Please design the lift-off rear roof of a quadcopter's deck. A mechanic should reach the flight controller under it, a 37 mm square board centred at x -45.5, by taking out four M3 screws and leaving the front roof and the arms in place.

From the craft's centre, x forward, the four screws are at (-28.4, ±33.1), through the rear arms, and at (-72.3, ±14), into tail posts. The front roof is 2 mm thick and ends at x -27.5. It also keeps a 4.8 mm radius round the inner arm screws at (-22.7, ±24.9), which stay in.

A 38 mm wide battery lies across both roofs, held here by a 20 mm strap round the plate. Count on 10 N downward from it in hard manoeuvres. We build 400 craft a year, for outdoor use.

Four screws have to free this plate, so the seam decides its front edge. It passes between the two screws of each rear arm and curves round the inner one at 5.2 mm, leaving a 0.4 mm gap to the front roof. The board's front edge is at x -27, so nearly all of it is uncovered.

The plate is phenolic laminate, routed and drilled, and 2 mm thick to lie level with its neighbour. Between the arm and tail screws it spans 44 mm. With 10 N at mid-span the moment is 110 N mm. At x -53, between the windows, about 18 mm of width remains, so the stress is 110 / (18 x 2² / 6) = 9 MPa, which is low for this laminate.

Four triangular windows save mass. The sides draw in to about 41 mm at x -42, where the strap goes round. The 3.2 mm screw holes have a small lead-in on top.

CAD program (CadQuery, mm):

```python
"""Rear top plate."""

from math import acos, atan2, cos, degrees, hypot, radians, sin
import cadquery as cq

M3_CLEAR = 3.2
LEAD_IN = 0.3
TOP_T = 2
LOBE_R, TAIL_R, WINDOW_R = 4.8, 4, 1.5
TAIL_X, TAIL_Y = -72.3, 14
SEAM = 0.4  # between the two top plates
MOTOR_X, MOTOR_Y = 68, 89.6
ARM_ANGLE = 55
ARM_SCREWS = (69, 79)  # from the motor's axis: the closed hole, the open slot
TOP_NOSE_X = 28.7
AERIAL_FOOT = (23.4, 35)
STACK = 30.5
FC_X = -45.5
SIDES = (-1, 1)


def polar(r, angle, about=(0, 0)):
    return about[0] + r * cos(radians(angle)), about[1] + r * sin(radians(angle))


def on_arm(along, across=0, end=1, side=1):
    """x, y of a point that lies inboard of a motor along its arm; across counts away from the frame's middle."""
    x, y = polar(across, ARM_ANGLE - 90, polar(-along, ARM_ANGLE, (MOTOR_X, MOTOR_Y)))
    return end * x, side * y


def belt(*circles):
    """The plate inside a belt laid anticlockwise round circles (x, y, r); it passes inside those with a negative r."""
    pairs = list(zip(circles, circles[1:] + circles[:1]))
    normals = [degrees(atan2(b[1] - a[1], b[0] - a[0]) - acos((a[2] - b[2]) / hypot(b[0] - a[0], b[1] - a[1]))) for a, b in pairs]
    outline = cq.Workplane("XY").moveTo(*polar(circles[0][2], normals[-1], circles[0]))
    for (a, b), before, after in zip(pairs, normals[-1:] + normals, normals):
        turn = (after - before) % 360 if a[2] > 0 else -((before - after) % 360)
        outline = outline.threePointArc(polar(a[2], before + turn / 2, a), polar(a[2], after, a))
        outline = outline.lineTo(*polar(b[2], after, b))
    return outline.close().extrude(TOP_T)


def both_sides(*circles):
    """The circles of the right side, rear to front, and their mirror images back along the left."""
    return circles + tuple((x, -y, r) for x, y, r in reversed(circles) if y)


def window(*corners):
    return belt(*((x, y, WINDOW_R) for x, y in corners))


OUTER_SCREW, INNER_SCREW = (on_arm(along) for along in ARM_SCREWS)
ARM_HOLES = [on_arm(along, 0, end, side) for end in (1, -1) for side in SIDES for along in ARM_SCREWS]
TAIL_HOLES = [(TAIL_X, side * TAIL_Y) for side in SIDES]
TAIL_EDGE = ((TAIL_X, -TAIL_Y, TAIL_R), (FC_X - STACK / 2, -STACK / 2, 5), (-42, -28.5, -8), (-OUTER_SCREW[0], -OUTER_SCREW[1], LOBE_R))
FRONT_LOBE = (OUTER_SCREW[0], -OUTER_SCREW[1], LOBE_R)


def screw_holes(part, centres):
    """Clearance holes for M3 through the part, with a lead-in in its top face."""
    top = part.faces(">Z").workplane(origin=(0, 0, 0))
    return top.pushPoints(centres).cskHole(M3_CLEAR, M3_CLEAR + 2 * LEAD_IN, 90)


def top_outline():
    """Both top plates as one; the front lobes are widened to carry the aerial holders."""
    front = ((-8, -33, -12), (3, -33, -12), (AERIAL_FOOT[0] - 1, -AERIAL_FOOT[1], 3.6), FRONT_LOBE, (TOP_NOSE_X + 6, -18, -6))
    return belt(*both_sides(*TAIL_EDGE, *front))


def top_seam(grow):
    """All that lies behind the seam, which passes between the two screws of each rear arm and round the inner one."""
    half_pitch = (ARM_SCREWS[1] - ARM_SCREWS[0]) / 2
    ahead = on_arm(ARM_SCREWS[0] + half_pitch + grow - 1, -12, -1, -1)
    return belt(*both_sides((-90, -50, 1), (*ahead, 1), (-INNER_SCREW[0], -INNER_SCREW[1], grow - half_pitch)))


middle = -53
plate = top_outline().intersect(top_seam(-SEAM / 2))
for end in SIDES:
    plate = plate.cut(window(*[(middle + end * 5, 0), (middle + end * 15, -8), (middle + end * 15, 8)][::end]))
    plate = plate.cut(window((middle, end * 5), (middle + end * 10, end * 13.5), (middle - end * 10, end * 13.5)))

result = screw_holes(plate, ARM_HOLES[4::2] + TAIL_HOLES)
```
